At the top of a welded cabinet frame, one rail at the front and one at the back tie the corner posts together and hold the roof sheet. Forty cabinets a year take 80 rails.

The posts are 50 mm square and stand with 740 mm between their facing sides; the rail fits between them. Take its middle as the datum. Its outward side lies 25 mm out, flush with the posts. The roof's flange hangs in front of that side on 1 mm packing and is held by M5 screws at -300, 0 and +300 mm, at mid-height. The underside of the roof sheet is 31 mm above the middle.

Roof and hatch cover weigh about 9 kg, so each rail carries some 45 N. The air is dry, at room temperature. The screws are driven from outside, once the roof is on.

Forty-five newtons ask for almost nothing: 45 x 740 / 8 = 4200 N mm, which is below 0.5 MPa in the tube chosen. The joints decide the section instead.

The rail is 50 x 50 x 5 square tube in S235, sawn to 740 mm. At 50 mm it matches the posts, so its outward side comes flush with theirs and its ends can be welded all round. Its top lies 6 mm below the roof sheet.

Three M5 threads are tapped straight into the outward wall. At 5 mm thick it gives them six turns, so the roof's screws need no nuts behind them. The same three holes vent the tube while the posts close both its ends in welding. It is then powder-coated with the frame.

The part in CadQuery (millimetres):

```python
"""Roof rail, about its middle: z runs along it, x points outward and y up."""

import cadquery as cq

TUBE, TUBE_WALL, TUBE_R = 50, 5, 7.5
POST_X = 395
INNER_X = POST_X - TUBE / 2
ROOF_SCREWS = (-300, 0, 300)


def square_tube(length):
    bore = TUBE - 2 * TUBE_WALL
    outer = cq.Workplane("XY").box(TUBE, TUBE, length).edges("|Z").fillet(TUBE_R)
    inner = cq.Workplane("XY").box(bore, bore, length).edges("|Z").fillet(TUBE_R - TUBE_WALL)
    return outer.cut(inner)


screw_holes = (
    cq.Workplane("YZ", origin=(TUBE / 2, 0, 0))
    .pushPoints([(0, x) for x in ROOF_SCREWS])
    .circle(5 / 2)
    .extrude(-TUBE_WALL)
)
rail = square_tube(2 * INNER_X).cut(screw_holes)

result = rail
```
